- Small gear that passes the turn from a feeder's separation roller to its pickup roller, so that both turn the same way.
- Runs free on a 5 mm nickel-plated steel pin in a swinging arm.
- Driver: acetal gear, 22 teeth, module 0.6, 13.2 mm away. Driven: acetal gear, 24 teeth, 13.8 mm away. Both have teeth 7 mm wide.
- The arm leaves a track 4.4 mm wide for it, beside one end of those teeth.
- Worst load: the feeder motor stalls with its full torque on this train, 155 N mm at the driver.
- Paper dust, 10 to 35 °C, no regular greasing.
- Yearly need: 40,000.

Centre distance settles the tooth count: 2 x 13.2 / 0.6 - 22 = 22, and 22 also suits the 13.8 mm to the 24-tooth gear. PA6 is chosen because both neighbours are acetal, and unlike plastics wear each other less when they run dry.

The gear is 4 mm wide, which leaves 0.4 mm of end float in its track. In a stall the tooth force is 155 / 6.6 = 23 N. Over a 4 mm face that bends the tooth with about 23 / (4 x 0.6 x 0.33) = 30 MPa, which PA6 stands for the short time of a stall.

At 14.4 mm across, it is too small to gain from a web, so it is a plain toothed disc, moulded with a pin gate on one face. The bore tapers from 5.25 to about 5.17 mm, so the core draws from one side and the gear still runs freely on its pin.

The part in CadQuery (millimetres):

```python
"""Pickup idler."""

import math
import cadquery as cq

SIDES = (-1, 1)


def polar(radius, angle):
    return radius * math.cos(math.radians(angle)), radius * math.sin(math.radians(angle))


DRAFT = 0.6
PLAY = 0.2
STUD_D = 5
COARSE = 0.6
BACKLASH = 0.2
PLANET_TEETH = 22
PLANET_Z = 15
ARM_INSIDE = (-20.4, 19.2)
PICK_FACE = ARM_INSIDE[1] - PLAY


def teeth(plane, module, count):
    """A 20 degree involute spur gear with a tooth on +x."""
    pitch = module * count / 2

    def roll(r):
        angle = math.acos(min(1, pitch * math.cos(math.radians(20)) / r))
        return math.tan(angle) - angle

    flank = [
        (r, math.degrees((math.pi - BACKLASH) / 2 / count + roll(pitch) - roll(r)))
        for r in (pitch - 1.25 * module, pitch, pitch + module)
    ]
    flanks = [
        [polar(r, 360 * k / count + s * half) for r, half in flank[::-s]]
        for k in range(count)
        for s in SIDES
    ]
    outline = plane.moveTo(*flanks[0][0])
    for i, (start, middle, end) in enumerate(flanks):
        if i:
            outline = outline.lineTo(*start)
        outline = outline.threePointArc(middle, end)
    return outline.close()


gear = teeth(cq.Workplane("XY", origin=(0, 0, PLANET_Z)), COARSE, PLANET_TEETH).extrude(PICK_FACE - PLANET_Z)

# The bore narrows downwards by the draft
bore = (
    cq.Workplane(cq.Plane(origin=(0, 0, PICK_FACE), xDir=(1, 0, 0), normal=(0, 0, -1)))
    .circle((STUD_D + 0.25) / 2)
    .extrude(PICK_FACE - PLANET_Z, taper=DRAFT)
)

result = gear.cut(bore)
```
